At the rear of a small crawler, each rubber track runs round a wheel that isn't driven. Design that wheel. Positions are along its axle, from the middle of the track.

- It turns freely on a plain 3 mm steel axle, at about 60 rpm, without added oil.
- The chassis side stands 14.0 mm inward; the cap on the axle's end stands 8.8 mm outward. A frame plate passes the rim 7.1 mm outward, and ends 5 mm short of the axle's centre.
- The track is 17 mm wide and must run at a radius of 15.7 mm, level with the driven wheel. It has an eye every 6.55 mm on its centreline, 3.2 mm along the track and 3.4 mm across. Round a wheel it bends about a line 0.85 mm above its inner face, and the eyes keep their spacing there.
- The track must stay on when the vehicle skids round a turn.
- Radial load: up to 31 N if the track jams.
- Indoor dust. 60,000 a year.

Acetal runs dry on steel, so the wheel is its own bearing and one injection moulding is enough. The hub fills the room between chassis and cap, 13.8 mm inward and 8.5 mm outward, which leaves 0.2 and 0.3 mm of end play and keeps the wheel in line.

The bore is 3.2 mm. Two core pins meet in the middle, so it is straight over 5.6 mm there and opens slightly toward both ends. At 31 N that land bears 31 / (3 x 5.6) = 1.8 MPa.

Since the wheel drives nothing, it needs no full teeth. Sixteen studs, 1.1 mm high with sloping sides, sink into the eyes and resist the sideways push of a turn. The rim is 12 mm wide and 1.5 mm thick on a 1.6 mm disc. Rim and hub draft both ways from the middle plane, where the mould parts.

The model, in build123d:

```python
"""Idler."""

import math
from build123d import *

DRAFT, ROUND_DRAFT = 0.6, 1
LEAN, ROUND_LEAN = math.tan(math.radians(DRAFT)), math.tan(math.radians(ROUND_DRAFT))
LAND = 2.8  # half the straight length of a moulded seat
MAIN_X = 42.5
BIG_TEETH = 16
BIG_R = 15.7
WHEEL_W, RIM_T, DISC_T = 12, 1.5, 1.6
TOOTH_H = 2.3
STUD_H = 1.1
HUB_D = 7
HUB_OUT = 8.5
WHEEL_HOLES, WHEEL_HOLE_D, WHEEL_HOLE_R = 8, 3, 9.5
RUN = 0.2  # play on the diameter of a moulded bearing
SHAFT_D = 3
DECK_X = 28.5
END_PLAY = 0.2


def polar(r, degrees):
    return r * math.cos(math.radians(degrees)), r * math.sin(math.radians(degrees))


def corners(x0, x1, y0, y1):
    return [(x0, y0), (x1, y0), (x1, y1), (x0, y1)]


def outline(points, inset=0):
    """A polygon; a third number at a corner rounds it."""
    with BuildSketch() as sketch:
        Polygon(*[p[:2] for p in points], align=None)
        for x, y, radius in (p for p in points if len(p) == 3):
            fillet(sketch.vertices().sort_by_distance((x, y, 0))[0], radius)
        if inset:
            offset(amount=-inset, kind=Kind.INTERSECTION)
    return sketch.sketch


def ramp(plane, base, height, top, mode=Mode.ADD):
    """A ruled body from one outline on a plane to another at a height over it."""
    return loft([plane * outline(base).face(), plane.offset(height) * outline(top).face()], ruled=True, mode=mode)


def turned(profile, plane=Plane.XY, at=(0, 0), mode=Mode.ADD):
    """Revolves an (r, z) profile about the normal of a plane."""
    origin = plane.from_local_coords(at)
    section = Plane(origin, x_dir=plane.x_dir, z_dir=-plane.y_dir) * outline(profile).face()
    return revolve(section, Axis(origin, plane.z_dir), mode=mode)


def waisted_bore(d, z0, z1):
    """A long bore along z from two core pins that meet at z = 0: straight there, and opening to both ends."""
    ends = [[(d / 2, math.copysign(LAND, z)), (d / 2 + (abs(z) - LAND) * LEAN * 1.15, z), (0, z)] for z in (z0, z1)]
    return turned([*reversed(ends[0]), *ends[1]], mode=Mode.SUBTRACT)


def wheel(radius, hub_in, hub_out, teeth, tooth_h=TOOTH_H):
    """Rim, disc and hub, drafted both ways from the middle; hub_out is the outer hub's (r, z) outline."""
    half, disc, inside = WHEEL_W / 2, DISC_T / 2, radius - RIM_T
    lean, tip = 1.3 * half * ROUND_LEAN, HUB_D / 2 - hub_in * ROUND_LEAN
    rim = [(inside - lean, disc), (inside, half), (radius - lean - 0.4, half), (radius - lean, half - 0.4)]
    across, along = 1.5 - 0.6 * (tooth_h + 0.5) / (TOOTH_H + 0.5), 1.3 - 0.75 * (tooth_h + 0.5) / (TOOTH_H + 0.5)
    with BuildPart() as part:
        turned([(0, hub_out[0][1]), *hub_out, *rim, (radius, 0), *((r, -z) for r, z in reversed(rim)),
                (HUB_D / 2, -disc), (tip, 0.4 - hub_in), (tip - 0.4, -hub_in), (0, -hub_in)])
        for k in range(teeth):
            root = Plane(polar(radius - 0.5, 360 * k / teeth), x_dir=(0, 0, 1), z_dir=polar(1, 360 * k / teeth))
            ramp(root, corners(-1.5, 1.5, -1.3, 1.3), tooth_h + 0.5, corners(-across, across, -along, along))
        if radius > WHEEL_HOLE_R + WHEEL_HOLE_D:
            with PolarLocations(WHEEL_HOLE_R, WHEEL_HOLES, 14):
                Hole(WHEEL_HOLE_D / 2)
    return part.part


def hub_outline(d, length):
    tip = d / 2 - length * ROUND_LEAN
    return [(tip - 0.4, length), (tip, length - 0.4), (d / 2, DISC_T / 2)]


hub_in = MAIN_X - DECK_X - END_PLAY
with BuildPart() as idler:
    # Low studs sink into the track's eyes, and keep it on in a skid turn
    add(wheel(BIG_R, hub_in, hub_outline(HUB_D, HUB_OUT), BIG_TEETH, STUD_H))
    waisted_bore(SHAFT_D + RUN, -hub_in, HUB_OUT)
    turned([(0, -hub_in), (SHAFT_D / 2 + 0.6, -hub_in), (0, SHAFT_D / 2 + 0.6 - hub_in)], mode=Mode.SUBTRACT)

result = idler.part
```
